Oil must not creep up a 12 mm terminal stem where it leaves its porcelain insulator. The stem is smooth at that height. The insulator's top is flat, with a 14 mm hole round the stem. A porcelain cap is drawn down by a nut until it stands 1 mm above that flat. Inside the cap is a recess 4 mm deep, 29 mm across at its mouth and narrowing to 24 mm at its floor.

Design the seal for this space. It sees transformer oil at up to about 100 °C, frost at -25 °C, and rain from outside. Each transformer has four such places, which makes 2400 a year.

With the cap down, the space is 4 + 1 = 5 mm high. I fill it with a plain flat ring 6 mm thick, so it is squeezed by 1 mm, or 17%: enough to press on both porcelain faces without crushing.

The bore is 12 mm, the stem's own size. The outside is 24 mm, which just enters the recess at its floor. Rubber keeps its volume, so it needs somewhere to go: the ring holds about 2.0 cm³ and the space round the stem about 2.3. As it spreads, the cone turns it inward against the stem, which is where the leak would start.

Nitrile stands the oil. A flat ring can be die-cut from 6 mm sheet, with no mould.

The part in build123d (millimetres):

```python
"""Small stem seal."""

from functools import cache
from types import SimpleNamespace
from build123d import *

SEAL_T = 6
NEUTRAL = SimpleNamespace(m=12, hole=28, spigot=26, foot_d=50, foot_z=14, neck_d=32, shed_z=32, top=44, top_d=32,
                          cap_d=36, cap_z=70, cap_r=4, seal_d=24, collar=19, stem_top=127, stem_end=58)  # bushing 1/250
UP = (Align.CENTER, Align.CENTER, Align.MIN)


def ring(outer, bore, height):
    with BuildPart() as part:
        Cylinder(outer / 2, height, align=UP)
        Hole(bore / 2)
    return part.part


@cache
def make_small_seal():
    return ring(NEUTRAL.seal_d, NEUTRAL.m, SEAL_T)


result = make_small_seal()
```
